Vacuum reaches a robot's gripper through a flexible hose pushed onto the top of its stem. This fitting joins the two.

Take the fitting's seating face as datum.

- A sealing washer, 5 mm bore, 10 mm outside and 1 mm thick, lies under that face. It must stay centred, and stay on the fitting while it is being handled.
- Below the washer is the stem, with an M5 thread 9 mm deep.
- The hose is 6 mm outside and 4 mm inside. It moves with the arm, so it tugs and twists.
- Vacuum is 25 to 70 kPa; keep the air way at least 2 mm across.
- It is tightened with a small spanner, with medium-strength thread sealant on the M5 thread so that the hose can't unscrew it.
- Surroundings are indoor, up to 80 °C.

The yearly need is 3,000.

I turn this from 8 mm hexagon brass C360, so the spanner flats are already on the bar, and nickel plate it.

The M5 stud is 8 mm long and reaches 7 mm into the stem, inside its 9 mm of thread. Directly under the seating face I leave 0.8 mm plain at 5 mm diameter. The washer pushes onto this land, which centres it and keeps it captive. A 3.9 mm relief follows, where the thread runs out.

That relief limits the air way. A 2.5 mm bore leaves 0.7 mm of wall there; 3 mm would leave only 0.45 mm.

Two teeth of 5.5 mm stretch the 4 mm hose by 37%. The upper one has a square back to bite when the hose is pulled. Between and below them the nipple drops to 4.3 mm.

The model, in CadQuery:

```python
"""Barb."""

import math
import cadquery as cq

BARB_THREAD = 5
CHAMFER = 0.5
BARB_AF, BARB_HEX_H = 8, 3.5
BARB_D, BARB_ROOT_D, BARB_L = 5.5, 4.3, 9.5
BARB_TOOTH, BARB_LAND, BARB_GAP, BARB_BACK = 3.5, 0.4, 0.9, 1.2
BARB_BORE = 2.5
STUD_L, STUD_RELIEF_D, STUD_RELIEF_W = 8, 3.9, 1.6
STUD_LAND = 0.8  # plain, at the thread's diameter: the washer is a push fit on it, centred and captive
FLAT_CONE = 15
BARB_TIP = BARB_HEX_H + BARB_L
STUD_THREAD_Z = STUD_LAND + STUD_RELIEF_W


def tan(degrees):
    return math.tan(math.radians(degrees))


def corner_r(across_flats):
    return across_flats / 2 / math.cos(math.radians(30))


def hex_rim(across_flats, z0, z1, cone):
    """Half section of a hexagon's rim, upward, with its corners turned off."""
    face, tip = across_flats / 2 - 0.2, corner_r(across_flats) + 0.1
    rise = (tip - face) * tan(cone)
    return [(face, z0), (tip, z0 + rise), (tip, z1 - rise), (face, z1)]


def hex_bar(across_flats):
    return cq.Workplane("XY").polygon(6, 2 * corner_r(across_flats)).extrude(2 * BARB_TIP, both=True)


def barb_nipple():
    """Half section of the two teeth, from the hexagon up to the tip."""
    crest, root = BARB_D / 2, BARB_ROOT_D / 2
    upper, lower = BARB_TIP - BARB_TOOTH, BARB_TIP - 2 * BARB_TOOTH
    return [
        (root, BARB_HEX_H), (root, lower - BARB_BACK), (crest, lower), (crest, lower + BARB_LAND), (root, upper - BARB_GAP),
        (root, upper), (crest, upper), (crest, upper + BARB_LAND), (root, BARB_TIP),
    ]


thread, relief = BARB_THREAD / 2, STUD_RELIEF_D / 2
barb = (
    cq.Workplane("XZ")
    .polyline([
        (BARB_BORE / 2, -STUD_L), (thread - CHAMFER, -STUD_L), (thread, CHAMFER - STUD_L), (thread, -STUD_THREAD_Z),
        (relief, -STUD_THREAD_Z), (relief, -STUD_LAND), (thread, -STUD_LAND), (thread, 0),
        *hex_rim(BARB_AF, 0, BARB_HEX_H, FLAT_CONE), *barb_nipple(), (BARB_BORE / 2, BARB_TIP),
    ])
    .close()
    .revolve(360, (0, 0, 0), (0, 1, 0))
    .intersect(hex_bar(BARB_AF))
)

result = barb
```
